A microscope has a coarse focus knob on each side. A 304 stainless tube, 6.96 mm across, brings the left knob's torque through the arm. This part passes it to an aluminium gear carrier in the right knob. Someone may force the left knob against its stop with 1 N m.

Measure from the tube's axis and from the knob face on which the part lies:
- The tube ends 3 mm above the face.
- The carrier, below the face, has M3 threads at 17 mm radius, at 60, 180 and 300°.
- At 0°, 14 mm out, a turning pinion 7.3 mm across passes through. Its 22.7 mm wheel starts 3.5 mm above the face.
- A second 22.7 mm wheel turns about the tube's axis, 0.2 mm below the face. Only this part keeps it from sliding off.
- The recess is 53.5 mm across.

It runs in light grease, indoors. We need 4,000 a year.

Everything here lies in one plane, so a flat disc laser-cut from 2 mm sheet does the job. I choose 304 stainless because the tube is 304 and the two can be welded.

The 7 mm bore fits the tube with 0.04 mm of play. The laser holds only about ±0.1 mm, so it cuts this bore to 6.8 mm and a reamer brings it to 7 mm. At 2 mm thick, the plate leaves 1 mm of tube standing out for the weld and stays 1.5 mm below the wheel. At 1 N m the weld carries 1,000 / 3.5 = 286 N round a 22 mm circumference, or 13 N per mm.

Three 3.4 mm holes take M3 screws into the carrier, each loaded with 1,000 / (3 x 17) = 20 N. An 8.5 mm hole gives the pinion 0.6 mm all round.

The outside is 44 mm. That leaves 3.3 mm of metal beyond the screw holes and 3.75 mm beyond the pinion's hole, and it covers most of the wheel below.

The part in FreeCAD (millimetres):

```python
"""Link plate."""

import FreeCAD as App
import Part
from FreeCAD import Vector
from math import cos, radians, sin

MODULE = 0.5


def polar(r, angle, z=0):
    return Vector(r * cos(radians(angle)), r * sin(radians(angle)), z)


SMALL = 12
LARGE = 44
GEAR_SPAN = MODULE * (SMALL + LARGE) / 2
TUBE_D = 7
LINK_T = 2
PINION_ROOM = 8.5
KNOB_TAPS = [polar(17, a) for a in (60, 180, 300)]

plate = Part.makeCylinder(22, LINK_T)
holes = [
    Part.makeCylinder(TUBE_D / 2, LINK_T),
    Part.makeCylinder(PINION_ROOM / 2, LINK_T, Vector(GEAR_SPAN, 0, 0)),
]
holes += [Part.makeCylinder(1.7, LINK_T, at) for at in KNOB_TAPS]

result = plate.cut(holes)
Part.show(result)
```
